The lower half of a toy car's nose, which hangs on a driven hinge.
- Datum: the hinge's axis; X forward, Z up.
- It closes an upper shell along Z 4. The shell's edge is ±40 wide from X 7 to 43, ±31.4 on to X 87, and ±19.6 at X 98.7.
- The shell has screw bosses, 4.8 mm across, ending at X 22, Y ±27, Z 24 and at X 87, Y ±12, Z 20. The factory's screw for them is 2.3 x 8.
- The hinge's arm is a fork 4.8 mm thick, centred on Z 0. Its prongs lie at Y 12 to 17 on both sides, part at X 26 and end at X 32, with holes for 2.3 x 6 screws at X 21.5 and 29.5, Y ±14.5.
- Round the hinge, guards of 18 mm radius need room from Y -21 to -8.5 and from Y 15.3 to 21. Between them the arm, or tang, grows from a drum of 13.5 mm radius. Outside them lie the hinge's ears, of 7 mm radius, out to Y ±24.5.
- Two 12.6 mm wheels turn on steel stubs at X 75.8, Z -16, outside Y ±17.9. Each stub has a 2 mm end to be held.
- Loads: 0.63 N·m through the fork from the folding drive, either way, and more when a hand leans on the open toy; falls from 0.75 m with 575 g.
- 100,000 a year.

The hinge's moment enters through the fork, so that decides the inside. The two screws in each prong are 8 mm apart, and the drive puts at most 0.63 / (2 x 0.008) = 39 N on each. What a leaning hand adds is to be tested. Beside each prong a rib 1.4 mm thick rises to Z 6 and runs forward to the wheel's leg. It locates the fork with 0.15 mm of play and stiffens the floor between the two places that are loaded.

The rest is a tray of black ABS with 1.8 mm walls, injection moulded, its floor at Z -3.8. It is cut away round the hinge for the guards. The wheel legs are 4.4 mm thick with a small gusset. Their bores are 1.97 mm for the stubs' 2 mm ends, and need side pins in the mould.

The shell's bosses end 24 to 28 mm above the floor's underside, too far for an 8 mm screw. Hollow posts, 7.4 mm across, rise to meet them, and the screw's head sits at the top on a 1.6 mm floor. How the legs take a fall is to be tested.

The part in CadQuery (millimetres):

```python
"""Nose belly."""

import math
import cadquery as cq

WALL, DRAFT, PIN_DRAFT = 1.8, 1, 0.6
CLEAR_D = 2.6
WELL_D = 7.4
WELL_BORE = 5
WELL_FLOOR = 1.6
WELL_PILOT = 0.8
BELLY_Z, NOSE_SEAM = -3.8, 4
SHOULDER_Y = 40
NOSE_SHOULDER = (25, 20.8)
NOSE_SHOULDER_R = 17.5
NOSE_PLAN = [(34, 31.4), (87, 31.4, 16), (98.7, 19.6)]
NOSE_SCREWS = [(22, 27, 24), (87, 12, 20)]  # X, Y, top of the well
SMALL_WHEEL = (75.8, -16)
LEG_Y = (13.2, 17.6)
STUB_SEAT_D = 2
EAR_IN = 21.2
DRUM_R = 13.5
TANG_END = 26
TANG_T = 4.8
TANG_Y = 15
PRONG_END, PRONG_Y, TANG_SCREWS = 32, (12, 17), [(21.5, 14.5), (29.5, 14.5)]
TANG_PLAY, TANG_RIB, TANG_RIB_Z = 0.15, 1.4, 6
GUARD_Y = 20.7
GUARD_ROOM = 18.5
GUARD_BAND = 5.4
GUARD_DEPTH = 12.2
TAIL_SEAM = 9


def tan(degrees):
    return math.tan(math.radians(degrees))


SIDES = (1, -1)


def outline(corners, inset=0.0, z=0.0):
    """A wire at height z through corners (x, y) or (x, y, radius), moved in by inset."""
    points = [cq.Vector(c[0], c[1], z) for c in corners]
    way = math.copysign(1, sum(a.cross(b).z for a, b in zip(points, points[1:] + points[:1])))
    rounds = []
    for k, corner in enumerate(corners):
        come = (points[k] - points[k - 1]).normalized()
        go = (points[(k + 1) % len(points)] - points[k]).normalized()
        inward = cq.Vector(-come.y - go.y, come.x + go.x, 0) * (way / (1 + come.dot(go)))
        at, half = points[k] + inward * inset, come.getAngle(go) / 2
        radius = corner[2] - math.copysign(1, come.cross(go).z * way) * inset if len(corner) > 2 else 0
        if radius > 0.15:
            crown = at + (go - come).normalized() * (radius * (1 / math.cos(half) - 1))
            reach = radius * math.tan(half)
            rounds.append((at - come * reach, crown, at + go * reach))
        else:
            rounds.append((at,))
    edges = []
    for here, after in zip(rounds, rounds[1:] + rounds[:1]):
        if len(here) == 3:
            edges.append(cq.Edge.makeThreePointArc(*here))
        if (after[0] - here[-1]).Length > 1e-6:
            edges.append(cq.Edge.makeLine(here[-1], after[0]))
    return cq.Wire.assembleEdges(edges)


def both(half):
    """The whole of a plan whose left half is given."""
    return half + [(x, -y, *r) for x, y, *r in reversed(half) if y]


def oblong(x0, x1, y0, y1):
    return [(x0, y0), (x1, y0), (x1, y1), (x0, y1)]


def prism(corners, start, end, lean=0, inset=0.0, level=None):
    """A prism along Z whose sides lean in toward its end. It has the plan's size at level, or at its start."""
    level = start if level is None else level
    slope = math.copysign(tan(lean), lean * (end - start))
    wires = [outline(corners, inset + (z - level) * slope, z) for z in (start, end)]
    return cq.Workplane(obj=cq.Solid.makeLoft(wires, True))


def well(at, depth):
    """A hollow post, on whose end at at a boss stands in a pilot recess; its foot lies depth below."""
    r, bore = WELL_D / 2, WELL_BORE / 2
    profile = [(0, 0), (bore, 0), (bore + 0.15, WELL_PILOT), (r, WELL_PILOT), (r + depth * tan(PIN_DRAFT), -depth), (0, -depth)]
    return cq.Workplane("XZ", origin=at).polyline(profile).close().revolve(360, (0, 0), (0, 1))


def well_hole(at, depth):
    """The screw's way through that post."""
    r, bore = CLEAR_D / 2, WELL_BORE / 2
    profile = [(0, 0), (r, 0), (r, -WELL_FLOOR), (bore, -WELL_FLOOR), (bore + depth * tan(PIN_DRAFT), -depth), (0, -depth)]
    return cq.Workplane("XZ", origin=at).polyline(profile).close().revolve(360, (0, 0), (0, 1))


def paired(places):
    return [(x, side * y, *rest) for x, y, *rest in places for side in SIDES]


def drum_room():
    """Room in the floor for a drum, and for its guards on both sides of it."""
    reach = DRUM_R + 0.9
    right, left = GUARD_DEPTH - GUARD_Y + 0.4, GUARD_Y - GUARD_BAND - 0.3
    plan = [(0, -EAR_IN), (GUARD_ROOM, -EAR_IN), (GUARD_ROOM, right), (reach, right), (reach, left), (GUARD_ROOM, left), (GUARD_ROOM, EAR_IN), (0, EAR_IN)]
    return prism(plan, TAIL_SEAM + 1, BELLY_Z - 1, DRAFT, level=BELLY_Z)


NOSE_REAR = NOSE_SHOULDER[0] - NOSE_SHOULDER_R - 0.3


def nose_tray(inset=0.0):
    front = NOSE_SHOULDER[0] + NOSE_SHOULDER_R + 0.3
    plan = [(NOSE_REAR, SHOULDER_Y, 1.5 + inset), (front, SHOULDER_Y, 1.5 + inset), (front, NOSE_PLAN[0][1]), *NOSE_PLAN[1:]]
    side = [(NOSE_REAR - 2.2, NOSE_SEAM + 0.2), (DRUM_R + 0.7, BELLY_Z, 2), (120, BELLY_Z), (120, 20), (NOSE_REAR - 2.2, 20)]
    across = prism(side, -80, 80, inset=inset).rotate((0, 0, 0), (1, 0, 0), 90)
    return prism(both(plan), NOSE_SEAM + bool(inset), BELLY_Z - 1, 6, inset, NOSE_SEAM).intersect(across)


part = nose_tray().cut(nose_tray(WALL)).cut(drum_room())

# Ribs on the floor that locate the drum's tang and carry its moment
(inner, outer), floor, seat = PRONG_Y, BELLY_Z + 1, -TANG_T / 2
part = part.union(prism(oblong(TANG_END, TANG_END + TANG_RIB, -inner, inner), floor, 0, DRAFT))
for side in SIDES:
    y0, y1 = sorted((side * (outer + TANG_PLAY), side * (outer + TANG_PLAY + TANG_RIB)))
    # its ribs run on to the legs
    part = part.union(prism(oblong(GUARD_ROOM + 0.5, SMALL_WHEEL[0] + 6, y0, y1), floor, TANG_RIB_Z, PIN_DRAFT, level=seat))

# Legs of the small wheel: a round end on two drafted sides
x, z = SMALL_WHEEL
leg_r = 3.2
spread = leg_r / math.cos(math.radians(DRAFT)) + (floor - z) * tan(DRAFT)
dx, dz = leg_r * math.cos(math.radians(DRAFT)), leg_r * math.sin(math.radians(DRAFT))
arch = (
    cq.Workplane("XZ")
    .moveTo(x - spread, floor)
    .lineTo(x - dx, z - dz)
    .threePointArc((x, z - leg_r), (x + dx, z - dz))
    .lineTo(x + spread, floor)
    .close()
    .extrude(80, both=True)
)

# The seat of a stub axle's knurl, which goes in from outside up to its shoulder
r = (STUB_SEAT_D - 0.03) / 2
stub_hole = (
    cq.Workplane("XY", origin=(x, 0, z))
    .polyline([(0, LEG_Y[0] - 0.5), (r, LEG_Y[0] - 0.5), (r, LEG_Y[1] - 0.2), (r + 0.3, LEG_Y[1] + 0.1), (0, LEG_Y[1] + 0.1)])
    .close()
    .revolve(360, (0, 0), (0, 1))
)

for side in SIDES:
    y0, y1 = sorted(side * y for y in LEG_Y)
    leg = prism(oblong(x - 9, x + 9, y0, y1), floor, z - 5, PIN_DRAFT, level=z).intersect(arch)
    gusset = prism(oblong(x - 0.6, x + 0.6, *sorted((side * 9, side * 16))), floor, z + 3.4, PIN_DRAFT, level=z + 3)
    part = part.union(leg).union(gusset)
part = part.cut(stub_hole).cut(stub_hole.mirror("XZ"))

for x, y, z in paired(NOSE_SCREWS):
    part = part.union(well((x, y, z), z - BELLY_Z - 1))
    part = part.cut(well_hole((x, y, z), z - BELLY_Z))

# Room for the tang between the ribs, and the holes for its screws
neck = prism(oblong(0, GUARD_ROOM + 1, -TANG_Y - 1, TANG_Y + 1), seat, 1)
tang_fork = both([(GUARD_ROOM, outer), (PRONG_END, outer), (PRONG_END, inner), (TANG_END, inner, 1)])
fork = prism(tang_fork, seat, 1, -PIN_DRAFT, -TANG_PLAY)
screws = cq.Workplane("XY", origin=(0, 0, BELLY_Z)).pushPoints(paired(TANG_SCREWS)).circle(CLEAR_D / 2).extrude(WALL)
part = part.cut(neck).cut(fork).cut(screws)

result = part
```
